Several sheet covers on the mower are held by M6 screws that run parallel to the nearest steel surface, with nothing there to screw into. Please design one small anchor that serves all eight places.

In each place the screw's axis lies 20 mm off the supporting surface, which is a plate or the side of a 32 mm tube. At two places, on the front plate, that plate reaches only 2 mm past the cover's inside, where the belt's window begins. The cover lies flat against the anchor's face, its edge 1 to 2 mm off the supporting surface, and the screw reaches at least 7 mm past the cover's inside. The covers come off for service, so the thread gets used often. Worst load: somebody leans on the engine canopy with 600 N. Four anchors carry it, but near a corner almost all of it comes on one, so 600 N along the screw's axis. It lives outdoors among wet clippings. 1,600 a year.

At this size a plain tab of 6 mm S235 does everything, laser cut, welded on by its foot and tapped M6. Six millimetres gives six full turns of thread, so no separate nut is needed behind it, where often no spanner would reach.

The tab is 22 wide and 31 high, with the hole 20 above the foot. That leaves 11 from the hole's centre to the top and to either side. Under 600 N along the screw the foot sees 600 x 20 = 12,000 N mm. Its section modulus is 22 x 6² / 6 = 132 mm3, so the stress is 91 MPa, where S235 yields at 235. The free corners are rounded by 5. The tab is symmetrical, so it can't be welded on the wrong way round. The weld runs along the back of the foot and round its two ends; a bead standing proud on the cover's side would hold the cover off. Under the canopy, though, the load pulls just that side of the foot off its tube. With a 2 mm throat the weld's two 6 mm ends alone would see 12,000 / (2 x 2 x 6² / 3) = 250 MPa, which is too much. So at those four places both long edges of the foot are first bevelled by 2, and the cover's side is welded too and ground flush. The two beads lie 4 apart, so each takes 12,000 / 4 = 3,000 N on 22 x 2 = 44 mm2, which is 68 MPa. At the two places on the front plate 4 of the foot's 6 mm hang over the belt's window, and there the back bead goes into the corner between the foot and the window's edge. It is powder coated with whatever it is welded to, with a plug in the thread to keep the powder out.

The model, in FreeCAD:

```python
"""Cover lug."""

import FreeCAD as App
import Part
from FreeCAD import Vector

HEAVY = 6
DECK_Z = 435
COVER_SCREWS = {1: ((180, 470), (462, 470)), -1: ((100, 455), (466, 455))}

LUG_HEIGHT = COVER_SCREWS[-1][0][1] - DECK_Z
top = LUG_HEIGHT + 11

part = Part.makeBox(HEAVY, 22, top, Vector(0, -11, 0))
corners = [
    e for e in part.Edges
    if abs(e.CenterOfMass.z - top) < 1e-6 and abs(e.Length - HEAVY) < 1e-6
]
part = part.makeFillet(5, corners)
hole = Part.makeCylinder(6 / 2, HEAVY + 2, Vector(-1, 0, LUG_HEIGHT), Vector(1, 0, 0))

result = part.cut(hole)
Part.show(result)
```
